A small rotary actuator carries its output hub on crossed rollers. This ring is the front half of their outer track and closes the housing's nose. z = 0 is the rollers' middle plane, with z positive toward the output.

- Rollers: 30, each 3 mm across and 2.8 mm long, on a 29 mm circle, crossed at 45°.
- Rear half of the track: it meets this ring at z = 0, and has a skirt of 34.2 mm bore, 2 mm long, that must hold both halves together before they go into the housing.
- Housing: 36 mm bore up to z = 2.5, O-ring 36 × 1 between z = 2.5 and 4, then an M37.5 × 0.5 internal thread to the nose at z = 10.
- Hub: 28.4 mm across up to z = 3, then 25 mm. A 25 × 29 × 3 lip seal runs on the 25 mm part.
- Load: 40 N sideways, 31.5 mm ahead of the rollers.
- It must be tightened from the front with a hand tool.
- Yearly need: 2,000.

The rollers need a hard track and the thread is better left tough, so I turn the ring from 100Cr6 tube and harden only the track. Track, spigot and rear face are then ground.

The track is a 45° cone that starts at the rear face. Outside it a 34.22 mm spigot presses into the 34.2 mm skirt, which makes the bearing a closed unit on the bench. The spigot is 2.2 mm long, so the 2 mm skirt never bottoms and the two track halves meet face to face. When the thread is tightened, it clamps them against the housing.

A plain neck of 35.97 mm passes the housing's bore and lies under the O-ring; the M37.5 × 0.5 thread fills the last 6 mm. Inside, the seal sits in a 29 mm bore from z = 3.5 to 6.5, against a lip that clears the hub by 0.1 mm all round. Two 3 mm holes on a 32 mm circle, 2.5 mm deep, take a pin spanner.

The part in OpenSCAD (millimetres):

```openscad
// Outer ring. The front half of the outer track, with the seal's seat. Graded rollers set the preload.
//
// A pin spanner screws the closed bearing into the barrel, which clamps both halves of the track together.

$fn = 180;
eps = 0.01;

FIT = 0.03;  // play, which comes off a spigot
TIGHT = 0.02;  // interference of a press fit
EDGE = 0.3;  // lead-in chamfer
BREAK = 0.2;  // broken edge
LEAD_IN = 1;
ADAPTER_L = 12.5;
FLANGE_L = 7;
BOSS_L = 2.5;
BARREL_L = 21.5;
SPLINE_PROUD = 1.5;
SPIGOT_L = 3;
BARREL_OVERALL = SPIGOT_L + BARREL_L;
RING_D = 37.5;
RING_THREAD_L = 6;
SPANNER_D = 3;
SPANNER_CIRCLE = 32;
SPANNER_DEPTH = 2.5;
CUP_L = 18;
ROOT_R = 0.5;
ROLLER_D = 3;
ROLLER_CIRCLE = 29;
VEE = ROLLER_D / sqrt(2);  // from a roller's centre to the root of either track
LAND_GAP = 0.3;
RACE_D = 36;
RACE_L = 3.5;
SKIRT_BORE = 34.2;
SKIRT_L = 2;
SKIRT_ROOM = 0.2;
RING_BORE = 25.2;
HUB_SEAL_D = 29;
HUB_SEAL_W = 3;
HUB_SEAL_AT = 3.5;
SPLINE_AT = ADAPTER_L - SPLINE_PROUD;
BARREL_AT = ADAPTER_L + FLANGE_L + BOSS_L - SPIGOT_L;
NOSE_AT = BARREL_AT + BARREL_OVERALL;
HUB_AT = SPLINE_AT + CUP_L;
RACE_AT = HUB_AT + 1;
ROLLERS_AT = RACE_AT + RACE_L;
RING_L = NOSE_AT - ROLLERS_AT;

spigot = (SKIRT_BORE + TIGHT) / 2;
neck = (RACE_D - FIT) / 2;
land = ROLLER_CIRCLE / 2 + LAND_GAP;
shoulder = SKIRT_L + SKIRT_ROOM;
thread = RING_L - RING_THREAD_L;
floor_z = HUB_SEAL_AT + HUB_SEAL_W;

function polar(radius, angle) = [radius * cos(angle), radius * sin(angle)];

// The (radius, z) outline of the turned piece.
module half_section() {
    polygon(concat(
        [
            [ROLLER_CIRCLE / 2 + VEE, 0],
            [spigot - BREAK, 0],
            [spigot, BREAK],
            [spigot, shoulder],
            [neck - BREAK, shoulder],
            [neck, shoulder + BREAK],
            [neck, thread],
            [RING_D / 2, thread + RING_D / 2 - neck],
            [RING_D / 2, RING_L - EDGE],
            [RING_D / 2 - EDGE, RING_L],
            [RING_BORE / 2 + EDGE, RING_L],
            [RING_BORE / 2, RING_L - EDGE],
            [RING_BORE / 2, floor_z]
        ],
        // rounded root of the seal's seat
        [for (a = [90 : -10 : 0])
            [HUB_SEAL_D / 2 - ROOT_R, floor_z - ROOT_R] + polar(ROOT_R, a)],
        [
            [HUB_SEAL_D / 2, HUB_SEAL_AT],
            [land, HUB_SEAL_AT - LEAD_IN],
            [land, VEE - LAND_GAP]
        ]
    ));
}

// Blind hole with a broken edge, down from z = 0.
module spanner_hole() {
    rotate_extrude($fn = 96)
        polygon([
            [0, -SPANNER_DEPTH],
            [SPANNER_D / 2, -SPANNER_DEPTH],
            [SPANNER_D / 2, -BREAK],
            [SPANNER_D / 2 + BREAK + eps, eps],
            [0, eps]
        ]);
}

difference() {
    rotate_extrude() half_section();
    for (angle = [90, 270])
        rotate([0, 0, angle])
            translate([SPANNER_CIRCLE / 2, 0, RING_L])
                spanner_hole();
}
```
